This lever locks a drone's folding arm; with six arms, 1,200 are needed a year. Positions are (outward, up) from the arm's fold axis, in mm.

- It turns on a 3 mm dowel at (-31, 11), in a slot 8.2 wide.
- Arm raised: it props the arm's 4 mm pin at (-16.5, -7), which pushes up with 570 N. No load may open it. It takes up play without jamming.
- The pin sits in a fork 5.2 wide, whose tip sweeps radius 21.6.
- Arm hanging: it hooks a 5.5 mm ball at (-19.7, -24).
- Pin and ball arrive by swinging about the fold axis and must push the lever aside themselves.
- A 6 mm spring at height -8 pushes it outward, from -45.5 to -25.
- The hub's top is at height 26.5. A slot there, 10 wide, ends at -18 and stops the lever after 12 degrees.
- A gloved finger opens it outward with at most 25 N.

Everything the lever does lies in one plane, so it is one profile milled from 7075 plate, 8 mm wide, and anodised.

- The land that bears on the pin is an arc of 21.08 mm radius about the dowel. The pin's push passes through the dowel and can't turn the lever. The land reaches 2 mm past the pin's centre.
- Behind it a wedge rises at 30 degrees to take up play. A shallow one would lock itself.
- The toe under the ball is also an arc about the dowel, so the hanging arm can't force it.
- A sloping flank above the pawl lets the pin push the lever aside as the arm rises.
- Near the fold axis the lever is thinned to 4.8 mm, to enter the 5.2 mm fork.
- A 6.2 mm pocket, 1.5 mm deep, seats the spring.
- The 3 mm stem ends in a tab curled inboard, 17 mm above the hub, for a finger to hook behind.

The part in CadQuery (millimetres):

```python
"""Latch."""

import math
import cadquery as cq

CLAMP_WALL = 1.5
LEAD_IN = 0.4
CATCH_D = 4
BAR_TOP = -12
BRIDGE, BRIDGE_TOP = (-47, -42.5), -4  # carries the latch spring
EYE_R = 4  # of the lugs that carry the latch, and of its own eye
ARM_D = 30
ARM_RISE = 4.5
SLEEVE_D = ARM_D + 2 * CLAMP_WALL
KNUCKLE_FILLET = 3.2
FORK_W = 5.2
STUD_X = 24
STUD_SEAT = SLEEVE_D / 2 - 0.5  # from the arm tube's axis to the seat of the stud that carries the ball
STUD_BALL_D = 5.5
STUD_REACH = 8.2
LATCH_W = 8
LATCH_PIVOT, CATCH = (-31, 11), (-16.5, -7)  # the lever's dowel and the arm's catch pin
LATCH_BORE = 3.03
STEM_X, STEM_T = -23, 3
TAB_START, TAB_R, TAB_ANGLE = 29, 17, 50
TAIL_BACK, TAIL_END = -26.5, -30
PAWL_W, PAWL_SWEEP, RAMP_TOP = FORK_W - 0.4, 24.6, 8  # the latch is thinned where the fork sweeps past
PAWL_LAND, PAWL_SEAT, PAWL_PLAY = 5.5, 2.5, 0.03
PAWL_WEDGE = 30
TOE_PLAY, TOE_OVER = 0.2, 2.5  # under the folded arm's ball, and degrees past it
LATCH_FILLET = 1.6
SPRING_Z, SPRING_POCKET_D = (BAR_TOP + BRIDGE_TOP) / 2, 6.2
SPRING_SEATS = (BRIDGE[1] - 3, TAIL_BACK + 1.5)


def polar(length, angle, origin=(0, 0)):
    return (origin[0] + length * math.cos(math.radians(angle)), origin[1] + length * math.sin(math.radians(angle)))


def nearest(face, *points):
    """The corners of a face that lie at these points."""
    return [min(face.Vertices(), key=lambda corner: math.dist(corner.toTuple(), (*point, 0))) for point in points]


def bearing(start, end):
    return math.degrees(math.atan2(end[1] - start[1], end[0] - start[0]))


FOLDED_BALL = (ARM_RISE - STUD_SEAT - STUD_REACH, -STUD_X)
TAIL_FRONT = FOLDED_BALL[0] - STUD_BALL_D / 2 - TOE_PLAY


def latch_profile():
    """The lever, shut. Pawl and toe both lie below its dowel and swing inward to let go.

    The pawl stands on the raised arm's catch pin with a land that is an arc about the dowel, so no load can cam it open.
    A wedge behind the land takes up the arm's play. It starts in a round and grows too steep to lock itself, so it gives back
    what it gains while thrust flexes the hinge; if a shock drives it right back, the pin stays on the land.
    The toe lies under the folded arm's ball; its face is an arc about the dowel, so the arm can't cam it open.
    Catch pin and ball each push the lever aside as they come home.
    """
    face_r, seat = math.dist(LATCH_PIVOT, CATCH) - CATCH_D / 2 - PAWL_PLAY, bearing(LATCH_PIVOT, CATCH)
    knee, tip = (polar(face_r, seat + turn, LATCH_PIVOT) for turn in (-PAWL_SEAT, PAWL_LAND))
    centre = polar(-face_r, seat - PAWL_SEAT + PAWL_WEDGE, knee)
    throat = polar(face_r, -math.degrees(math.acos((TAIL_FRONT - centre[0]) / face_r)), centre)
    cup, heel = FOLDED_BALL[0] - TAIL_FRONT, (TAIL_FRONT, FOLDED_BALL[1])
    toe_r = math.dist(LATCH_PIVOT, FOLDED_BALL) + cup
    toe = [polar(toe_r, bearing(LATCH_PIVOT, FOLDED_BALL) + turn, LATCH_PIVOT) for turn in (0, TOE_OVER)]
    front, back, curl = STEM_X + STEM_T / 2, STEM_X - STEM_T / 2, (STEM_X - TAB_R, TAB_START)
    eye = [polar(EYE_R, angle, LATCH_PIVOT) for angle in (90, 180, 240)]
    shoulder, waist = (back, eye[0][1]), (TAIL_BACK, eye[2][1] - 4)
    outer, inner = (
        [polar(r, angle, curl) for angle in (TAB_ANGLE / 2, TAB_ANGLE)]
        for r in (TAB_R + STEM_T / 2, TAB_R - STEM_T / 2)
    )
    outline = (
        cq.Workplane("XY")
        .moveTo(back, TAB_START)
        .lineTo(*shoulder)
        .lineTo(*eye[0])
        .threePointArc(eye[1], eye[2])
        .lineTo(*waist)
        .lineTo(TAIL_BACK, TAIL_END)
        .lineTo(toe[1][0], TAIL_END)
        .lineTo(*toe[1])
        .radiusArc(toe[0], toe_r)
        .radiusArc(heel, cup)
        .lineTo(*throat)
        .radiusArc(knee, -face_r)
        .radiusArc(tip, -face_r)
        .lineTo(front, RAMP_TOP)
        .lineTo(front, TAB_START)
        .threePointArc(outer[0], outer[1])
        .threePointArc(polar(STEM_T / 2, TAB_ANGLE + 90, polar(TAB_R, TAB_ANGLE, curl)), inner[1])
        .threePointArc(inner[0], (back, TAB_START))
        .close()
    )
    lever = cq.Face.makeFromWires(outline.val())
    lever = lever.fillet2D(LATCH_FILLET, nearest(lever, (TAIL_BACK, TAIL_END)))
    lever = lever.fillet2D(KNUCKLE_FILLET, nearest(lever, shoulder, waist, throat, knee, (front, RAMP_TOP)))
    return cq.Sketch().face(lever)


lever = latch_profile()
latch = cq.Workplane("XZ", origin=(0, LATCH_W / 2, 0)).placeSketch(lever).extrude(LATCH_W)

sweep = cq.Workplane("XZ", origin=(0, -PAWL_W / 2, 0)).circle(PAWL_SWEEP).extrude(LATCH_W)
latch = latch.cut(sweep).cut(sweep.mirror("XZ"))

bore = (
    cq.Workplane("XZ", origin=(0, LATCH_W, 0))
    .center(*LATCH_PIVOT)
    .circle(LATCH_BORE / 2)
    .extrude(2 * LATCH_W)
)
latch = (
    latch.cut(bore)
    .edges("%CIRCLE")
    .filter(lambda edge: math.isclose(2 * edge.radius(), LATCH_BORE, abs_tol=1e-6))
    .chamfer(LEAD_IN)
)

spring_pocket = (
    cq.Workplane("YZ", origin=(SPRING_SEATS[1], 0, SPRING_Z))
    .circle(SPRING_POCKET_D / 2)
    .extrude(-STEM_T)
)
result = latch.cut(spring_pocket)
```
